Cleaning staff lift this bin out of a floor cleaning robot to change its dust bag. The datum is the axis of the fan's inlet, at the top of the deck under the bin; y points to the rear.

- Fan: a 34 mm hole through the 2 mm deck, then a 32.1 mm socket, 12 mm deep.
- Deck: 5.5 mm holes at (-30, -57) and (34, -57).
- Air arrives from the front through a 32 mm pipe ending at y = -165.2, at x = 5 and 130 mm high. A 5 mm foam ring on the bin is to be squeezed to 3.5 mm against it.
- Contents: a bag 76 wide, 124 long and 128 high, its collar in the inlet, and a filter 56 × 44 × 22 over the fan.
- Lid: lies loose on the bin's rim, with a skirt 8 mm deep just inside the walls.
- A tank stands at x = -52. On the other side the end of a handle bolt stands at x = 51.5, at y = -28 and 131 mm high. The hatch above ends at x = 62 and y = 28, with a corner of 100 mm radius about (-20, -72); its front edge is at y = -168.
- Suction up to 15 kPa when blocked.
- 1,500 a year.

Staff must be able to lift it straight up, so nothing hooks or clips. A spigot 12 mm long drops into the fan's socket, two 5 mm pegs stop the bin from turning, and the front face only leans its foam ring on the pipe.

The gaps round the bin's rim are 12 mm at most, too narrow for fingers, and the lid comes off alone. So each long wall has a 60 mm loop of 20 mm webbing on its inside, which stands 40 mm above the rim when pulled up. A 4 mm semi-tubular rivet, with sealant under its flat head, and a 12 mm washer hold it in a drilled hole 20 mm below the rim, at y = -71. From there it folds down inside the bin, clear of the lid's skirt. The rivet's head, about 1 mm high, is outside and stays 5 mm from the tank. Inside, two layers of 1 mm webbing, the washer and the rivet's end take about 4 mm, and the loop folded down over them takes 2 mm more. The bag leaves 4.3 mm on its narrower side, so there its soft side must give way by 6 - 4.3 = 1.7 mm.

The bin is moulded in ABS with 2.5 mm walls that lean 0.6 degrees, for the mould and for easy lifting. One slide forms the inlet. At 96 × 182 mm and 160 mm high it holds bag and filter and stays 6 mm from the tank and 1.8 mm from the handle bolt. Three corners have a 10 mm radius. The outer rear one has 44 mm, which passes the hatch's round corner with 1.4 mm to spare.

Blocked suction is the hard case. The largest wall sees about 0.35 × 0.015 × 160² / 2.5² = 22 MPa. ABS stands that. The loops' rivets sit near the rim, which the lid's skirt holds: there the wall sees about 0.4 of it, and the edge of a hole at most three times as much, 3 × 0.4 × 22 = 26 MPa, which ABS stands too. But the flat wall will bow inward by some millimetres. Whether the foam still seals then is to be tested.

The foam also needs a firm back. The pipe's 32 mm rim falls inside the 32.3 mm inlet and misses the wall by 0.1 mm all round, so only the bag's push-in collar backs the foam there. The inlet can't be smaller, as it holds that collar. The pipe's designer is therefore asked for a flat ring round the pipe, 40 mm across, 2 mm thick and flush with its end, its outer edge rounded 1 mm so that the foam slides past. It presses the foam on a band of wall (38 - 32.3) / 2 = 2.8 mm wide. It also squeezes nearly three times as much foam as the bare rim, so the test must show too that the foam doesn't tip the light bin back.

The part in FreeCAD (millimetres):

```python
"""Dust bin. The datum, the axis of the fan's inlet at the deck's top, lies at (100, 152, 495) here."""

import math
import FreeCAD as App
import Part
from FreeCAD import Vector

DRAFT = 1
SHEET = 2
UP = Vector(0, 0, 1)
DOWN = Vector(0, 0, -1)
AHEAD = Vector(0, -1, 0)
LEFT = Vector(1, 0, 0)
DECK_Z = 493
DECK_TOP = DECK_Z + SHEET
SWEEP_Y = -100
DUCT_D = 32
DRY_DECK = (105, SWEEP_Y)
DRY_FAN = (100, 152)
BIN, BIN_INLET_Z, BIN_PEGS, BIN_PEG_D = ((54, 150), (-10, 172), (DECK_TOP, 655)), 625, [(70, 95), (134, 95)], 5


def tan(degrees):
    return math.tan(math.radians(degrees))


def bosses(d, points, length, along=UP, taper=0):
    """Round bosses that start at the points and narrow by their taper."""
    if taper:
        return [Part.makeCone(d / 2, d / 2 - length * tan(taper), length, Vector(*p), along) for p in points]
    return [Part.makeCylinder(d / 2, length, Vector(*p), along) for p in points]


def on(z, points):
    return [(x, y, z) for x, y in points]


FAN_SOCKET = 12


def bin_outline(g, z):
    """The bin's plan at its top, grown by g and drawn at height z."""
    (x0, x1), (y0, y1) = BIN[:2]
    # centre, radius and start angle of each corner
    corners = [(x0 + 10, y0 + 10, 10, 180), (x1 - 10, y0 + 10, 10, 270), (x1 - 44, y1 - 44, 44, 0), (x0 + 10, y1 - 10, 10, 90)]
    arcs = [Part.makeCircle(r + g, Vector(x, y, z), UP, a, a + 90) for x, y, r, a in corners]
    edges = []
    for arc, following in zip(arcs, arcs[1:] + arcs[:1]):
        edges += [arc, Part.makeLine(arc.valueAt(arc.LastParameter), following.valueAt(following.FirstParameter))]
    return Part.Wire(edges)


def drafted(g, z, angle, edge):
    """The bin's plan, grown by g, from its top down to z, narrowing by a draft angle; edge is the radius round its far end."""
    top = BIN[2][1]
    body = Part.makeLoft([bin_outline(g - (top - z) * tan(angle), z), bin_outline(g, top)], True, True)
    return body.makeFillet(edge, [e for e in body.Edges if e.CenterOfMass.z < z + 0.01])


BIN_WALL = 2.5
LOOP_AT, LOOP_HOLE = (81, BIN[2][1] - 20), 4.1  # y, z of the rivet that holds a lifting loop in each long wall

z0, z1 = BIN[2]
tub = drafted(0, z0, 0.6, 2)
tub = tub.cut(drafted(-BIN_WALL, z0 + BIN_WALL, 0.6, BIN_WALL / 2))
tub = tub.fuse(
    bosses(DUCT_D - 0.1, [(*DRY_FAN, z0)], SHEET + FAN_SOCKET - 2, DOWN, 0.6)
    + bosses(BIN_PEG_D, on(z0, BIN_PEGS), 2 * SHEET, DOWN, 3)
).removeSplitter()
tub = tub.cut(
    bosses(DUCT_D - 5, [(*DRY_FAN, z0 + BIN_WALL)], 20, DOWN, 0.6)
    + bosses(DUCT_D + 0.1, [(DRY_DECK[0], BIN[1][0] + 5, BIN_INLET_Z)], 25, AHEAD, -DRAFT)
    + bosses(LOOP_HOLE, [(BIN[0][0], *LOOP_AT)], BIN[0][1] - BIN[0][0], LEFT)  # drilled through both long walls
)

result = tub
Part.show(result)
```
